Design the foot that holds a scanning lidar level on a sloping lid.
- Datum: the lidar's axis, at its base. The base is horizontal, 8.5 mm above the lid measured along the axis. The lid rises 6.5 degrees to the rear.
- Lidar: 42 mm across, two M3 threads in its base 14 mm to each side, cable out of the centre. The lid has a 16 mm cable hole below.
- A metal guard, 45 mm high, stands at the lidar's base level. Its feet have holes at 31 mm to each side, 20 mm ahead and behind, and reach 36 mm to the side. The lid has screw bosses directly below these holes. Their level tops, 6 mm across, stand about 1 mm out of the lid, 10 mm below the datum in front and 5 mm below it behind.
- A 50 N knock on the guard must reach the lid.
- Room: 60 mm to each side, 50 mm to the rear.
- In full view. 1,000 a year.

The job is a wedge: level on top, 6.5 degrees underneath. I mould it in ABS as a hollow cap with a 2.2 mm wall, since a solid wedge would sink as it cools. It is about 13 mm high in front and 4 mm behind.

The top is 75 mm wide, just enough to carry the guard's feet, which span 72. The sides lean 3 degrees so that the part leaves the mould.

The guard must not hang on thin plastic. Under each foot a 6 mm boss with a 3.4 mm bore leads a long screw straight into the lid. A 50 N knock on the guard's top acts 45 + 10 = 55 mm above the lid's front bosses. Taken by two screws 40 mm from the other pair, it pulls each with 50 × 55/(2 × 40) = 34 N.

The lidar is screwed on from beneath before the foot goes onto the lid. Its cable drops through a 14 mm hole. The outside is painted.

The part in CadQuery (millimetres):

```python
"""Lidar pedestal. The lidar's axis stands at x = 0, y = 125, and its base at z = 572; the front is -y."""

import math
import cadquery as cq

SIDES = (-1, 1)
FAR = 700
LID_TILT = math.radians(6.5)
LID = cq.Plane(origin=(0, -195, 527), xDir=(1, 0, 0), normal=(0, -math.sin(LID_TILT), math.cos(LID_TILT)))
LIDAR_Y = 125
LIDAR_Z = 572


def rod(spot, d, length, draft):
    """A round bar from spot upward, which widens by its draft."""
    end = d / 2 + length * math.tan(math.radians(draft))
    return cq.Workplane(obj=cq.Solid.makeCone(d / 2, end, length, cq.Vector(*spot), cq.Vector(0, 0, 1)))


def boss(tip, d, pilot, length):
    """A cored screw boss that runs from its tip up into a wall."""
    x, y, z = tip
    return rod(tip, d, length, 0.6).cut(rod((x, y, z - 1), pilot, length + 2, -0.55))


def height_on_lid(y):
    return LID.origin.y * 0 + LID.origin.z + (y - LID.origin.y) * math.tan(LID_TILT)


PEDESTAL_HALF, PEDESTAL_LONG = 37.6, 42
GUARD_LEG_Y, GUARD_FOOT_X = 20, 31
PEDESTAL_PADS = [
    (a * GUARD_FOOT_X, LIDAR_Y + b * GUARD_LEG_Y, round(height_on_lid(LIDAR_Y + b * GUARD_LEG_Y) + 1))
    for a in SIDES
    for b in SIDES
]
LIDAR_FEET = [(s * 14, 0) for s in SIDES]


def pedestal_form(inset):
    """A block with round corners and 3 degrees of draft, widest at its foot."""
    height = 20
    grow = height * math.tan(math.radians(3)) - inset
    profile = (
        cq.Sketch()
        .rect(2 * (PEDESTAL_HALF + grow), 2 * (PEDESTAL_LONG + grow))
        .vertices()
        .fillet(14 + grow)
    )
    return (
        cq.Workplane("XY", origin=(0, LIDAR_Y, LIDAR_Z - inset - height))
        .placeSketch(profile)
        .extrude(height, taper=3)
    )


room = pedestal_form(2.2).faces(">Z").edges().fillet(1.1)
for tip in PEDESTAL_PADS:
    room = room.cut(boss(tip, 6, 3.4, 20))

under_lid = cq.Workplane(LID).workplane(offset=0.1).rect(2 * FAR, 2 * FAR).extrude(-FAR)

result = (
    pedestal_form(0)
    .cut(under_lid)
    .cut(room)
    .faces(">Z")
    .workplane(origin=(0, LIDAR_Y, LIDAR_Z))
    .rarray(2 * GUARD_FOOT_X, 2 * GUARD_LEG_Y, 2, 2)
    .hole(3.4, 2.3)
    .faces(">Z")
    .workplane(origin=(0, LIDAR_Y, LIDAR_Z))
    .pushPoints(LIDAR_FEET)
    .hole(3.4, 4)
    .faces(">Z")
    .workplane(origin=(0, LIDAR_Y, LIDAR_Z))
    .hole(14, 4)
)
```
